The owner of a slide rule loosens two of these to realign its scales, then tightens them again with an ordinary flat screwdriver. Each must clamp a stack of aluminium sheet with 500 N.

Depths are from the outer face of the front brace, where the head bears. The brace has a 4.1 mm hole. A fixed aluminium post with an M3 × 0.5 thread starts 0.8 mm down and ends 5.9 mm down; the screw must not stick out of its far end. The hole's centre is 4 mm from the rule's edge, and the head may stand 2.1 mm high before it fouls the case.

The screw is handled with sweaty fingers, and the thread is greased at assembly. 100,000 a year.

Sweat and an aluminium thread argue against steel, so the screw is aluminium 5052-H32. At this volume it is cold-headed from wire in two blows, slotted, and thread rolled.

Aluminium has to be checked for strength: 500 N on the 5.03 mm² of an M3 thread is 99 MPa, about half of yield. Tightening to 0.3 Nm gives that load.

The shank is 5 mm long. It engages the post for 4.2 mm, 1.4 diameters, and ends 0.9 mm short of the post's far end. The thread stops 0.75 mm below the head.

The head is 5.6 mm across, which leaves a ring 0.75 mm wide round the 4.1 mm hole and stays inside the rule's edge. It is a low dome, 1.6 mm high with a 0.5 mm rim, so it doesn't catch in the case. The slot is 0.8 mm wide and 0.9 mm deep for a common flat blade, with 0.7 mm of head left under it.

CAD program (CadQuery, mm):

```python
"""Adjusting screw."""

import math

import cadquery as cq

SCREW_HEAD_D, SCREW_HEAD_H, SCREW_RIM, SCREW_SLOT_W, SCREW_SLOT_DEPTH = 5.6, 1.6, 0.5, 0.8, 0.9
SCREW_D = 3
SCREW_L = 5


def dome(diameter, height, rim):
    """A head that stands on z = 0."""
    rise = height - rim
    radius = ((diameter / 2) ** 2 + rise**2) / (2 * rise)
    half_angle = math.atan2(rise, diameter / 2)
    middle = (radius * math.sin(half_angle), height - radius * (1 - math.cos(half_angle)))
    return (
        cq.Workplane("XZ")
        .moveTo(0, height)
        .threePointArc(middle, (diameter / 2, rim))
        .lineTo(diameter / 2, 0)
        .lineTo(0, 0)
        .close()
        .revolve(360, (0, 0, 0), (0, 1, 0))
    )


shank = cq.Workplane("XY").circle(SCREW_D / 2).extrude(-SCREW_L)
slot = (
    cq.Workplane("XY", origin=(0, 0, SCREW_HEAD_H))
    .rect(SCREW_HEAD_D, SCREW_SLOT_W)
    .extrude(-SCREW_SLOT_DEPTH)
)

result = dome(SCREW_HEAD_D, SCREW_HEAD_H, SCREW_RIM).union(shank).cut(slot)
```
